Positions are across from the machine's centre line and up from the floor, the same on both sides.

- Job: the inner of two parallel walls, 76 mm apart, that carry a pair of folding support legs at one end of a tracked machine.
- Box beam behind it: 200 × 150 mm, 5 mm wall, centred at height 378. Four hoses come out of it and go on to the legs.
- Leg pivot tubes, 49 mm outside, at (240, 340).
- Leg cylinder pins, 25 mm, at (205, 448). Each cylinder pushes with up to 72 kN, shared by both walls.
- Hinge tubes of the leg guards, 24 mm outside, at (42, 508).
- A raised guard must stop upright. Its face then stands at 18 mm from the centre line, from height 532 upward.
- Mud and rubble; 300 a year.

One flat plate can hold every axis in true relation, so it is laser-cut from 10 mm S355. Half of a cylinder's 72 kN on a 25 mm pin gives 36,000 / (25 × 10) = 144 MPa bearing pressure, which S355 carries.

The outline follows the loads: lobes of 44, 30 and 20 mm radius round leg pivot, cylinder pin and guard hinge, joined by straight edges. It is 568 mm wide and 258 mm high.

The window for the hoses is 184 × 134 mm. That leaves 8 mm of plate inside the beam's outline, so the beam's 5 mm wall lands fully on it for welding. Holes for the tubes are 0.4 mm over size, to let them slip in before welding. The cylinder pin holes are bored and reamed to 25 mm in line with the other wall afterwards. Cut at 25 mm, they would leave the reamer nothing to cut; 24 mm would leave only 0.5 mm a side, and welding can shift a hole by 1 mm. So the laser cuts them at 22 mm, which leaves 1.5 mm a side. The other wall's designer is asked to cut its cylinder pin holes at 22 mm too.

An ear 36 mm wide rises in the middle to height 548. Its two edges are the guards' stops.

The model, in FreeCAD:

```python
"""Inner bracket plate."""

import math
import FreeCAD as App
import Part
from FreeCAD import Vector

LEG_BASE_PIN_D = 25
LEG_BOSS_OUTSIDE = 49
GUARD_BOSS_OUTSIDE = 24
BOSS_PLAY = 0.4  # of a boss in its cut hole, before welding
BORE_STOCK = 3  # on the diameter of the cylinder pin's hole, which is bored and reamed after welding
NECK_W = 200
NECK_H = 150
NECK_Z = 378
LEG_PIVOT = (240, 340)
LEG_RAM_BASE = (205, 448)
GUARD_PIVOT = (42, 508)
BRACKET_T = 10
BRACKET_LOW = 290
GUARD_SWING = 90
GUARD_STOP_TOP = 548
GUARD_BACK = [(66, 532), (310, 532), (484, 387.4)]


def ahead(start, angle, along):
    """The point that lies along a line which leaves start at angle."""
    angle = math.radians(angle)
    return start[0] + along * math.cos(angle), start[1] + along * math.sin(angle)


def heading(a, b):
    return math.degrees(math.atan2(b[1] - a[1], b[0] - a[0]))


def tangent_arc(start, way, end):
    """An arc that leaves start along the unit vector way and runs to end."""
    chord = end - start
    length = chord.Length
    chord.normalize()
    middle = start + (way + chord) * (length / (2 * (1 + way.dot(chord))))
    return Part.Arc(start, middle, end).toShape()


def outline(*corners):
    """A face through corners, anticlockwise: (x, y) is sharp, (x, y, r) rounded, ((x, y), r) a lobe round that centre."""
    nodes = [(Vector(*c[0], 0), c[1], 0) if isinstance(c[0], tuple) else (Vector(*c[:2], 0), 0, sum(c[2:])) for c in corners]
    sides, edges = [], []
    for (a, lobe_a, _), (b, lobe_b, _) in zip(nodes, nodes[1:] + nodes[:1]):
        turn = math.degrees(math.asin((lobe_a - lobe_b) / (b - a).Length))
        way = App.Rotation(Vector(0, 0, 1), turn).multVec((b - a).normalize())
        out = Vector(way.y, -way.x, 0)
        sides.append([a + out * lobe_a, b + out * lobe_b, way])
    for (_, lobe, radius), before, after in zip(nodes, sides[-1:] + sides, sides):
        back = radius * math.tan(before[2].getAngle(after[2]) / 2) if radius else 0
        before[1], after[0] = before[1] - before[2] * back, after[0] + after[2] * back
        if lobe or radius:
            edges.append(tangent_arc(before[1], before[2], after[0]))
        edges.append(after)
    edges = [Part.LineSegment(e[0], e[1]).toShape() if isinstance(e, list) else e for e in edges]
    return Part.Face(Part.Wire(edges))


def hole(d, centre):
    """A cutter for a round hole through the plate."""
    return Part.makeCylinder(d / 2, BRACKET_T + 2, Vector(*centre, -1))


window = (NECK_W - 16, NECK_H - 16)

ear = ahead(GUARD_PIVOT, GUARD_SWING + heading(GUARD_PIVOT, GUARD_BACK[0]), math.dist(GUARD_PIVOT, GUARD_BACK[0]))[0]
half = outline(
    (0, BRACKET_LOW),
    (200, BRACKET_LOW, 100),
    (LEG_PIVOT, 44),
    (LEG_RAM_BASE, 30),
    (74, 490, 20),
    (GUARD_PIVOT, 20),
    (ear, 524, 4),
    (ear, GUARD_STOP_TOP, 8),
    (0, GUARD_STOP_TOP),
).extrude(Vector(0, 0, BRACKET_T))
half = half.cut(hole(LEG_BOSS_OUTSIDE + BOSS_PLAY, LEG_PIVOT))
half = half.cut(hole(LEG_BASE_PIN_D - BORE_STOCK, LEG_RAM_BASE))
half = half.cut(hole(GUARD_BOSS_OUTSIDE + BOSS_PLAY, GUARD_PIVOT))
plate = half.fuse(half.mirror(Vector(0, 0, 0), Vector(1, 0, 0))).removeSplitter()

opening = Part.makeBox(*window, BRACKET_T + 2, Vector(-window[0] / 2, NECK_Z - window[1] / 2, -1))
opening = opening.makeFillet(15, [e for e in opening.Edges if e.BoundBox.ZLength > 1])
plate = plate.cut(opening)

result = plate
Part.show(result)
```
